- Job: the post that carries the boom pivot of a wheeled glass-lifting machine.
- Datum: the pivot axis, which runs across the machine. The chassis floor's top face lies 1,082 mm below it.
- The post's centre line passes through the pivot and leans 15° from upright, with its top to the rear.
- Two frame plates, inner faces 90 mm apart, hold it from the floor to 565 mm below the pivot.
- A pivot boss, 63.7 mm in diameter and 95 mm long, passes through it. The boom's side plates stand 100 mm apart.
- The boom's underside sweeps round the pivot at a radius of 115 mm.
- Each side carries an upright mounting plate, 124 wide x 180 high, centred 335 mm below the pivot.
- Worst load at the pivot: 36 kN upwards, up to 7 kN to the rear, and 3 kN m of sideways bending.
- Outdoors; 200 a year.

The frame plates fix the width at 90 mm, and a closed section suits the sideways bending. I take S355 rectangular tube, 200 x 90 x 8, sawn to length. Stock lists usually run 200 x 80 and 200 x 100, so this size is a mill order; failing that, two channels pressed from 8 mm S355MC plate and welded along the middle of the narrow sides give the same section.

The 200 mm depth comes from the mounting plates. Upright on a leaning post, each needs 166 mm of flat, and the tube as drawn has 168 between its corner radii. EN 10219 allows this wall outside corners of 16 to 24 mm, which leaves 152 at worst. Two corners of each plate then stand about 1 mm off the tube, and their weld bridges that. Stress is low: sideways, 3 kN m on about 125,000 mm³ is 24 MPa.

The foot is sawn at 15° so that it sits flat on the floor. The top ends 46 mm above the pivot. Its corners then lie 110 mm from the axis, inside the boom's 115 mm sweep.

A 64 mm hole through both sides takes the boss, leaving 14 mm above it. The upward pull alone shears four sections of 8 x 14 mm: 36,000 / 448 = 80 MPa. But the sideways bending also passes through the boss, as a couple between walls 82 mm apart: 3,000 / 82 = 36.6 kN. The worse wall takes 18 + 36.6 = 54.6 kN on two sections, 244 MPa, and S355 yields in shear at 205.

So the strip above the hole is too weak by itself, and the boss's weld must carry load. The boss stands out only 2.5 mm a side, too little for a sound fillet, so the hole's outer edges have a 5 mm x 45° chamfer, welded full all round. It leaves 3 mm of the wall to centre the boss, and 9 mm of outer face above the weld. Even 3 mm of throat on 200 mm of edge then takes the 54.6 kN at 91 MPa.

The part in CadQuery (millimetres):

```python
"""Column. The origin lies on the pivot axis; z runs up the leaning post, and x to the rear, square to it.

PIVOT (x, z) and FLOOR_Z are measured from the ground under the machine's front axle.
"""

from math import cos, radians, tan
import cadquery as cq

FLOOR_Z = 150
FLOOR_T = 8
FLOOR_TOP = FLOOR_Z + FLOOR_T
PIVOT, LEAN = (1375, 1240), 15
COLUMN_W, COLUMN_H, COLUMN_WALL, COLUMN_TOP = 200, 90, 8, 46
BOSS_D, BOSS_CHAMFER = 64, 5  # the chamfer holds the boss's weld, which carries load


def hollow_section(w, h, wall, length, start, mitre):
    """EN 10219 tube along z from start, whose cut there leans by mitre."""
    base = cq.Workplane("XY").workplane(offset=start - w)
    outer = base.rect(w, h).extrude(length + w).edges("|Z").fillet(2 * wall)
    inner = base.rect(w - 2 * wall, h - 2 * wall).extrude(length + w).edges("|Z").fillet(wall)
    rise = w * tan(radians(mitre))
    waste = (
        cq.Workplane("XZ")
        .polyline([(-w, start - rise), (w, start + rise), (w, start - 2 * w), (-w, start - 2 * w)])
        .close()
        .extrude(h, both=True)
    )
    return outer.cut(inner).cut(waste)


COLUMN_FOOT = (FLOOR_TOP - PIVOT[1]) / cos(radians(LEAN))
COLUMN_SECTION = (COLUMN_W, COLUMN_H, COLUMN_WALL, COLUMN_TOP - COLUMN_FOOT, COLUMN_FOOT, LEAN)

column = (
    hollow_section(*COLUMN_SECTION)
    .cut(cq.Workplane("XZ").circle(BOSS_D / 2).extrude(COLUMN_H, both=True))
    .faces("<Y or >Y")
    .edges("%CIRCLE")
    .chamfer(BOSS_CHAMFER)  # the hole's outer edges
)

result = column
```
